- Houses a wheel's steering drive and hangs it on the knee arm. Three a year.
- Datum: steering axis at the gear's face; x toward the knee, z down to the wheel.
- Strain-wave ring: 70 mm across, up to z −4. The gear head is held by four M4 on 77 mm, from 0°, and a 5 mm pin on 79 mm at 135°.
- Input bearing: 26 mm across, z −20 to −8, under a retainer with two M3 at x ±17.5. Worm wheel: 38 mm, at z −26.
- Worm along x at y −24, z −26; tip bearing 14 x 4 from x −15, neck bearing 15 x 4 from x 16. Gearmotor 26 x 65, face at x 22, pilot 15 mm, two M3 20 mm apart.
- Knee arm at y −48: M5 at x −24 and −7, z −15 and −37; 6 mm pins at x 12 and 70, z −26.
- Sensor cap at z −43.7: four M3 on 77 mm, from 45°.
- Motor lid at x 108: M3 at y −11.5 and −43.5, z −12.5, and at y −43.5, z −39.5.
- Loads: 57 N m about the axis, 200 N m at the arm's face. Fine sand.

Gear, input bearing and worm must keep their distances under load, so one block of 6061 holds all their seats. Three pieces a year are milled, not cast.

An 88 mm round body surrounds the steering axis, and a box 41 mm wide runs off it along the worm. The motor's 27 mm bore goes on to x 108, which leaves 21 mm behind the motor for its wires. Its wall is 3.5 mm on the inner side and 10.5 mm on the arm's side.

The arm's four M5 threads are 13 mm deep. The two pins stand 58 mm apart, so 200 N m would load each with 200 / 0.058 = 3.4 kN if the screws slipped.

A drilled 8 mm channel takes the sensor's wires past the motor, and the cable enters by a 10 mm hole that a grommet can seal. The channel cuts 2.6 mm into the motor's bore, so it is drilled before that is bored, and it thins the inner wall to 3 mm. Six blind 12 mm holes save weight.

The sensor cap's four M3 holes are 3.3 mm deep, milled flat and finished with a bottoming tap. At x 27, y −27 only 4.3 mm of metal lies over the motor's bore: a 6 mm hole would open a way for sand there, and let a longer screw reach the motor. At x −27, y −27 it would break into the head bore of a motor screw after 4.9 mm. Now 1 mm of metal stays over the motor's bore.

The cap is 3.8 mm thick under its screws' heads. M3 x 8 would go in 4.2 mm and strike the floor, so the cap's designer is asked for four M3 x 6, which go in 2.2 mm. That much thread in 6061 strips at about 2 kN; at 0.5 N m a screw pulls 0.8 kN. The gear head's four M4 pass through the cap and clamp it too.

The model, in CadQuery:

```python
"""Right steering housing."""

import math
import cadquery as cq

KNEE_OFFSET = 70  # knee axis to steering axis
JOINT_D = 88
JOINT_PCD = 77
STACK = 43.7
WAVE_D = 70
RING_PIN_PCD = 79
RETAINER_HOLES = [(-17.5, 0), (17.5, 0)]
INPUT_BEARING, INPUT_BEARING_Z, INPUT_SHOULDERS = (10, 26, 12), -20, (13, 23)  # double row 3000
MODULE = 1
WORM_TEETH = 36
WORM_PCD = 12
WORM_Y = (MODULE * WORM_TEETH + WORM_PCD) / 2
WORM_Z = -26
WORM_ROOM = 42
WORM_BEARINGS = {"Worm neck bearing": ((10, 15, 4), 2), "Worm tip bearing": ((8, 14, 4), 33)}  # 61700 and MR148
MOTOR_X, MOTOR_BORE, MOTOR_PILOT, MOTOR_HOLES = 22, 27, 15, [(0, -10), (0, 10)]
MOTOR_SCREW_X = -18
BOX_END, BOX_IN, BOX_OUT, BOX_UNDER, BOX_WIRE_X = 108, 48, 7, -8, 100
CHANNEL = (14, -37)  # way of the steering sensor's wires
LID_HOLES = [(11.5, -12.5), (43.5, -12.5), (43.5, -39.5)]
ARM_END = 32
ARM_SCREWS, ARM_PINS = [(x, y) for x in (-24, -7) for y in (-11, 11)], [(12, 0), (KNEE_OFFSET, 0)]
TIGHT, SNUG = 0.02, 0.01  # interference of the input bearing and of the worm's tip bearing in their N7 bores; shoulders take the thrust
INPUT_SEAT = INPUT_BEARING[1] - TIGHT
WORM_SEAT = WORM_BEARINGS["Worm tip bearing"][0][1] - SNUG
STEER_LIGHTENING = (12, 32, [(-29, -4), (-22, -19), (-8, -28), (8, -28), (22, -19), (29, -4)])
BEAM_OVER = 52
FILLET = 11


def circle_of(count, diameter, start=0):
    angles = [math.radians(start + 360 * k / count) for k in range(count)]
    return [(diameter / 2 * math.cos(a), diameter / 2 * math.sin(a)) for a in angles]


RING_PIN = circle_of(1, RING_PIN_PCD, 135)
ALONG_X, ALONG_Y = "YZ", "ZX"  # spots are (y, z) and (z, x)


def drill(d, start, end, spots, plane="XY"):
    """Cylinders from start to end along the plane's normal."""
    return cq.Workplane(plane).workplane(offset=start).pushPoints(spots).circle(d / 2).extrude(end - start)


# Round joint and straight box, with fillets where they meet
joint_r = JOINT_D / 2
reach = joint_r + FILLET
arm_x, box_y = -ARM_END - FILLET, BOX_OUT - FILLET  # fillet centres
arm_y, box_x = math.sqrt(reach**2 - arm_x**2), math.sqrt(reach**2 - box_y**2)
k = joint_r / reach

housing = (
    cq.Workplane("XY")
    .moveTo(BOX_END, BOX_OUT)
    .lineTo(BOX_END, BOX_IN)
    .lineTo(-ARM_END, BOX_IN)
    .lineTo(-ARM_END, arm_y)
    .tangentArcPoint((arm_x * k, arm_y * k), relative=False)
    .threePointArc((0, -joint_r), (box_x * k, box_y * k))
    .tangentArcPoint((box_x, BOX_OUT), relative=False)
    .close()
    .extrude(-STACK)
)
housing = housing.cut(
    cq.Workplane("XY", origin=(56, 0, BOX_UNDER)).box(BOX_END - 56, BOX_IN, -BOX_UNDER, centered=False)
)

# Seats of gear and input bearing, and room for the worm wheel
seat_r, shoulder_r, room_r = INPUT_SEAT / 2, INPUT_SHOULDERS[1] / 2, WORM_ROOM / 2
seats = (
    cq.Workplane("XZ")
    .polyline([
        (0, 0),
        ((WAVE_D + 1) / 2, 0),
        (WAVE_D / 2, -0.5),
        (WAVE_D / 2, -8),
        (seat_r + 0.5, -8),
        (seat_r, -8.5),
        (seat_r, INPUT_BEARING_Z),
        (shoulder_r, INPUT_BEARING_Z),
        (shoulder_r, -21.5),
        (room_r, -21.5),
        (room_r, 0.5 - STACK),
        (room_r + 0.5, -STACK),
        (0, -STACK),
    ])
    .close()
    .revolve(360, (0, 0), (0, 1))
)
housing = housing.cut(seats).cut(drill(3, -17, -8, RETAINER_HOLES))

# Seats of worm and motor
(_, _, width), tip = WORM_BEARINGS["Worm tip bearing"]
for d, floor in ((MOTOR_BORE, 0), (MOTOR_PILOT, tip), (WORM_SEAT, tip + width), (12, tip + width + 1)):
    housing = housing.cut(drill(d, MOTOR_X - floor, BOX_END, [(WORM_Y, WORM_Z)], ALONG_X))
screws = [(WORM_Y, WORM_Z + v) for _, v in MOTOR_HOLES]
housing = housing.cut(drill(3.4, MOTOR_SCREW_X, MOTOR_X, screws, ALONG_X))
housing = housing.cut(drill(6.5, -BEAM_OVER, MOTOR_SCREW_X, screws, ALONG_X))

# Lightening holes
d, depth, spots = STEER_LIGHTENING
housing = housing.cut(drill(d, -STACK, depth - STACK, spots))

housing = (
    housing
    .cut(drill(4.5, -STACK, 0, circle_of(4, JOINT_PCD)))
    .cut(drill(3, -STACK, 3.3 - STACK, circle_of(4, JOINT_PCD, 45)))  # flat floors; 1 mm stays over the motor's bore
    .cut(drill(8, 14, BOX_END, [CHANNEL], ALONG_X))
    .cut(drill(10, -STACK, WORM_Z, [(BOX_WIRE_X, WORM_Y)]))
    .cut(drill(3, BOX_END - 9, BOX_END, LID_HOLES, ALONG_X))
    .cut(drill(5, BOX_IN - 13, BOX_IN, [(WORM_Z + z, x) for x, z in ARM_SCREWS], ALONG_Y))
    .cut(drill(6, BOX_IN - 6, BOX_IN, [(WORM_Z, x) for x, _ in ARM_PINS], ALONG_Y))
    .mirror("XZ")
    .cut(drill(5, -6, 0, RING_PIN))
)

result = housing
```
